Close the left side of a quadcopter's electronics bay against grass and fingers, but let air through. Datum: x from the centreline (left negative), y forward, z up from the ground.
- The deck's top is at z 23.6, its edge at x −22.5. The roof plate lies at z 45.6 to 48.1, its edge at x −19.3, or −22.3 ahead of y 75, with a notch to x −14.7 for the strap between y 29.5 and 55.5 and one to x −16.7 between y −10.5 and −1.5.
- Two 5 mm posts join them at x −13, y −5 and 90. The roof plate goes on last.
- Circuit boards reach x −22.5 between y 18 and 66.
- A video transmitter, out to x −16.3 and up to z 39.6, closes the bay's rear from y −22.8 back.
- Motor wires, 2 mm thick, come in within 5 mm of the deck at y −8 to 1 and 84 to 92. A cable tie round the rear ones reaches z 31.1 near y −8.
- A battery strap comes out under the roof plate between y 32 and 55 and needs 1.5 mm.
- Arm pivots at x −32.5, y −5 and 80 must stay open to a key from above.

No load but knocks. 1,500 a year.

A thin curved shell with its own fixings suits moulding, and polycarbonate takes knocks. The wall is 1.5 mm, measured along x. Square to its faces, that makes 1.2 mm where it leans in above and 1.0 mm in the sloping strip just over the deck; toward the ends it grows to between 2.1 and 2.3 mm.

**Fixing:** two eyes, 1.7 mm thick at the posts with 5.2 mm holes, slip over the posts and lie right under the roof plate. Once that plate is on, they are trapped, so the cover needs no screws.

**Shape:** it bulges to x −27.5, which leaves 3.5 mm between boards and wall for wires and stays clear of the pivots. Above, it leans in to the roof plate's edge and ends at least 0.6 mm below that plate's top, so a battery can't rest on it.

**Openings:** the lower edge comes down to the deck in the middle. It lifts 5.1 mm at the rear and 4.4 mm at the front, where the motor wires pass. Toward both ends it climbs on to z 33. At the rear it gets there at y −3, and from y −9 the wall runs straight back to y −20, between z 33 and the roof plate. A cover that ended at y −9, with its edge climbing to z 42, would let a finger in twice: through 18.4 mm above the deck, and behind the cover, where the side would be open for 13.8 mm up to the transmitter, from deck to roof plate. The 9.4 mm left below and the 2.8 mm left before the transmitter keep a finger out, and the top of the rear wires' tie stays 1.9 mm below z 33. The upper edge dips to z 44 for the strap, a gap of 1.6 mm. Five vents near the ends let air through.

CAD program (build123d, mm):

```python
"""Left side cover."""

import functools
import math
from build123d import *

FOOT_H = 14
ARM_T = 7
PLATE_T = 2.5
STANDOFF_L = 22
SHIM_T = 0.1
LOCATOR_T = ARM_T + 2 * SHIM_T
Z_ARM = FOOT_H
Z_FLOOR = Z_ARM - SHIM_T
Z_CENTRAL = Z_FLOOR + LOCATOR_T
Z_DECK = Z_CENTRAL + PLATE_T
Z_TOP = Z_DECK + STANDOFF_L
POST_X = 13
BAY_POSTS = (-5, 90)
POST_D = 5
COVER_WALL, COVER_END_WALL, EYE_R, EYE_T, EYE_DRAFT = 1.5, 2.3, 3.7, 2, 0.2
COVER_SECTION = [(24.5, Z_DECK), (27.5, 26.5), (27.5, 38.5), (20.9, 47.5)]
COVER_PLAN = [(17.2, -20), (17.2, -9), (27.5, 14), (27.5, 65), (22.7, 101)]  # runs back to the video transmitter, to keep fingers out
COVER_EDGE = [(-20, Z_TOP, 0), (-20, 33, 1), (-3, 33, 1.5), (0, 28.7, 1.5), (9, 28.7, 1.5), (12, Z_DECK, 0), (66, Z_DECK, 0), (72, 28, 2), (97, 28, 1.5), (101, 33, 1.5),
              (101, Z_TOP, 0), (71.5, Z_TOP, 0), (70.5, 47.5, 0), (60, 47.5, 0), (56, 44, 1.5), (32, 44, 1.5), (28, 47.5, 0), (3, 47.5, 0), (1, Z_TOP, 0)]
COVER_VENTS = [[(-1.5, 43.3), (1, 43.3), (8, 38.4), (6.3, 35.9), (-2.5, 42)], [(-0.5, 37.8), (8, 31.9), (6, 30.2), (4.5, 30.6), (-2, 35.2)],
               [(77, 42.3), (98.5, 43.3), (98.5, 42), (80.5, 39)], [(81.5, 36.2), (98.5, 39.7), (98.5, 35.8), (84.5, 32.8)], [(86, 31.3), (97.8, 33.8), (96.8, 31.6), (88, 29.7)]]


def sin(degrees):
    return math.sin(math.radians(degrees))


def cos(degrees):
    return math.cos(math.radians(degrees))


def outline(corners, plane=Plane.XY):
    """A sketch through corners (x, y, radius)."""
    points, bends = [Vector(*c[:2]) for c in corners], []
    for k, (here, corner) in enumerate(zip(points, corners)):
        back, on = (points[k - 1] - here).normalized(), (points[(k + 1) % len(points)] - here).normalized()
        radius, half = sum(corner[2:]), back.get_angle(on) / 2
        tangent, bulge = radius * cos(half) / sin(half), radius / sin(half) - radius
        bends.append([here + back * tangent, here + (back + on).normalized() * bulge, here + on * tangent] if radius else [here])
    edges = []
    for before, bend in zip(bends[-1:] + bends, bends):
        edges.append(Edge.make_line(before[-1], bend[0]))
        if len(bend) > 1:
            edges.append(Edge.make_three_point_arc(*bend))
    with BuildSketch(plane) as sketch:
        add(Face(Wire(edges)))
    return sketch.sketch


def drilled(points, d):
    with BuildSketch() as holes:
        with Locations(*points):
            Circle(d / 2)
    return holes.sketch


def across(corners, x0, x1):
    """An outline in y, z, drawn out from x0 to x1."""
    with BuildPart() as prism:
        extrude(outline(corners, Plane.YZ.offset(x0)), x1 - x0, dir=(1, 0, 0))
    return prism.part


def cover_lines(walls):
    """Section and plan of the right side cover, so many walls in from its outside."""
    thick = (COVER_END_WALL, COVER_END_WALL, COVER_WALL, COVER_WALL, COVER_END_WALL)
    return [(x - walls * COVER_WALL, z) for x, z in COVER_SECTION], [(x - walls * t, y) for (x, y), t in zip(COVER_PLAN, thick)]


def cover_body(walls):
    section, plan = cover_lines(walls)
    with BuildPart() as bulge:
        extrude(outline([(0, plan[0][1]), *plan, (0, plan[-1][1])]), 60, dir=(0, 0, 1))
        extrude(outline([(0, section[0][1]), *section, (0, section[-1][1])], Plane.XZ), 120, both=True, mode=Mode.INTERSECT)
    return bulge.part


@functools.cache
def make_right_cover():
    with BuildPart() as eyes:  # slip over the bay's standoffs
        tip, root, low = POST_X - EYE_R, COVER_SECTION[1][0], Z_TOP - EYE_T
        with BuildSketch(Plane.XY.offset(low)):
            for y in BAY_POSTS:
                add(outline([(tip, y + EYE_R, EYE_R - 0.2), (tip, y - EYE_R, EYE_R - 0.2), (root, y - EYE_R - EYE_DRAFT), (root, y + EYE_R + EYE_DRAFT)]))
            add(drilled([(POST_X, y) for y in BAY_POSTS], POST_D + 0.2), mode=Mode.SUBTRACT)
        extrude(amount=EYE_T)
        wedge = [(tip - 1, low + EYE_DRAFT), (root, low), (root, Z_TOP), (tip - 1, Z_TOP - EYE_DRAFT)]
        extrude(outline(wedge, Plane.XZ), 120, both=True, mode=Mode.INTERSECT)
        add(cover_body(0.5), mode=Mode.INTERSECT)
    with BuildPart() as cover:
        add(cover_body(0))
        add(cover_body(1), mode=Mode.SUBTRACT)
        add(across(COVER_EDGE, 0, 30), mode=Mode.INTERSECT)
        with BuildSketch(Plane.YZ):
            for corners in COVER_VENTS:
                add(outline([(y, z, 0.5) for y, z in corners]))
        extrude(amount=30, mode=Mode.SUBTRACT)
        add(eyes.part)
    return cover.part


piece = make_right_cover()

with BuildPart() as left:
    mirror(piece, Plane.YZ)

result = left.part
```
